- A scale plate for one heat control on a laboratory heater with six such controls; 1,800 a year.
- It lies on a flat, sloping steel face, 60 mm high. Datum: the control's spindle, x to the right.
- The control's threaded bush, 10 mm in diameter, passes through at the datum. A nut 14 mm across flats clamps the plate, with at most 1.5 mm of thickness to spare.
- An indicator lamp with a 10 mm body passes through at x −36 mm. Its head is 12.4 mm across.
- The knob is 31 mm across and turns clockwise through 300° from "off", which points up the slope. Settings are read every 30°.
- The next control is 121.5 mm away; beside the last one, a switch begins at x 37.7 mm.
- It is wiped with ethanol, and solvent may splash it.

Wiping with ethanol can take print off a scale, so the marks are engraved. The plate is 5052 aluminium, 1 mm thick, laser cut, anodised dark and only then engraved, so that the marks show as bright metal on the dark face.

Eleven marks at 30° steps cover the 300° from off. They run from radius 17 to 20.5 mm, so they begin 1.5 mm outside the knob and stay in sight at every setting. Each is 0.4 mm wide and 0.3 mm deep, which leaves 0.7 mm of metal.

Marks alone are all alike, and wouldn't show which end is off and which is full heat. So the off mark has a 0, and 1 to 10 follow clockwise from there, engraved 2.5 mm high outside the marks, where at least 4 mm is free. Each figure stands 0.75 mm clear of its mark, and at least as far from the plate's edge. Its strokes are as wide and as deep as the marks, so one cutter does both. All figures stand upright: turned with the scale, the 6 at the bottom would read as a 9.

The plate measures 75 × 49 mm. Its middle lies 13 mm left of the spindle, so that one piece takes in both the scale and the lamp. It needs no screws: the nut clamps it, and the lamp in the second hole keeps the scale from turning. That hole is 11 mm, which leaves play round the lamp's body and is still covered by its head.

The part in OpenSCAD (millimetres):

```openscad
// Dial.

$fn = 96;

DIAL_W = 75;
DIAL_H = 49;
DIAL_T = 1;
DIAL_X = -13;
DIAL_R = 1;
LAMP_X = -36;
LAMP_D = 10;
TICKS = 11;
TICK_STEP = 30;
TICK_R = [17, 20.5];
TICK_W = 0.4;
TICK_DEPTH = 0.3;
DIGIT_W = 1.5;
DIGIT_H = 2.5;
DIGIT_GAP = 0.5;
FIGURE_GAP = 0.75;  // between a mark and its figure

// The strokes of the digits 0 to 9 on a grid 1 wide and 2 high: start x, start y, run across, run up.
DIGITS = [
    [[0, 0, 1, 0], [0, 2, 1, 0], [0, 0, 0, 2], [1, 0, 0, 2]],
    [[0, 0, 1, 0], [0.5, 0, 0, 2], [0, 2, 0.5, 0]],
    [[0, 0, 1, 0], [0, 1, 1, 0], [0, 2, 1, 0], [0, 0, 0, 1], [1, 1, 0, 1]],
    [[0, 0, 1, 0], [0, 1, 1, 0], [0, 2, 1, 0], [1, 0, 0, 2]],
    [[0, 1, 1, 0], [0, 1, 0, 1], [1, 0, 0, 2]],
    [[0, 0, 1, 0], [0, 1, 1, 0], [0, 2, 1, 0], [0, 1, 0, 1], [1, 0, 0, 1]],
    [[0, 0, 1, 0], [0, 1, 1, 0], [0, 2, 1, 0], [0, 0, 0, 2], [1, 0, 0, 1]],
    [[0, 2, 1, 0], [1, 0, 0, 2]],
    [[0, 0, 1, 0], [0, 1, 1, 0], [0, 2, 1, 0], [0, 0, 0, 2], [1, 0, 0, 2]],
    [[0, 0, 1, 0], [0, 1, 1, 0], [0, 2, 1, 0], [0, 1, 0, 1], [1, 0, 0, 2]]
];
BUSH_D = 10;
eps = 0.01;

module hole(d, x = 0) {
    translate([x, 0, -eps])
        cylinder(d = d, h = DIAL_T + 2 * eps);
}

module tick() {
    translate([TICK_R[0], -TICK_W / 2, DIAL_T - TICK_DEPTH])
        cube([TICK_R[1] - TICK_R[0], TICK_W, TICK_DEPTH + eps]);
}

module digit(n) {
    across = DIGIT_W - TICK_W;
    up = (DIGIT_H - TICK_W) / 2;

    for (s = DIGITS[n])
        translate([s[0] * across, s[1] * up])
            square([s[2] * across + TICK_W, s[3] * up + TICK_W]);
}

// The figure at mark i, upright; the wider 10 lies further out.
module figure(i) {
    a = 90 - i * TICK_STEP;
    w = i < 10 ? DIGIT_W : 2 * DIGIT_W + DIGIT_GAP;
    r = TICK_R[1] + FIGURE_GAP + (w * abs(cos(a)) + DIGIT_H * abs(sin(a))) / 2;

    translate([r * cos(a) - w / 2, r * sin(a) - DIGIT_H / 2, DIAL_T - TICK_DEPTH])
        linear_extrude(TICK_DEPTH + eps) {
            if (i < 10) {
                digit(i);
            } else {
                digit(1);
                translate([DIGIT_W + DIGIT_GAP, 0])
                    digit(0);
            }
        }
}

difference() {
    translate([DIAL_X, 0, 0])
        linear_extrude(DIAL_T)
            offset(r = DIAL_R)
                square([DIAL_W - 2 * DIAL_R, DIAL_H - 2 * DIAL_R], center = true);

    hole(BUSH_D + 0.3);
    hole(LAMP_D + 1, LAMP_X);

    for (i = [0 : TICKS - 1]) {
        rotate([0, 0, 90 - i * TICK_STEP])
            tick();
        figure(i);
    }
}
```
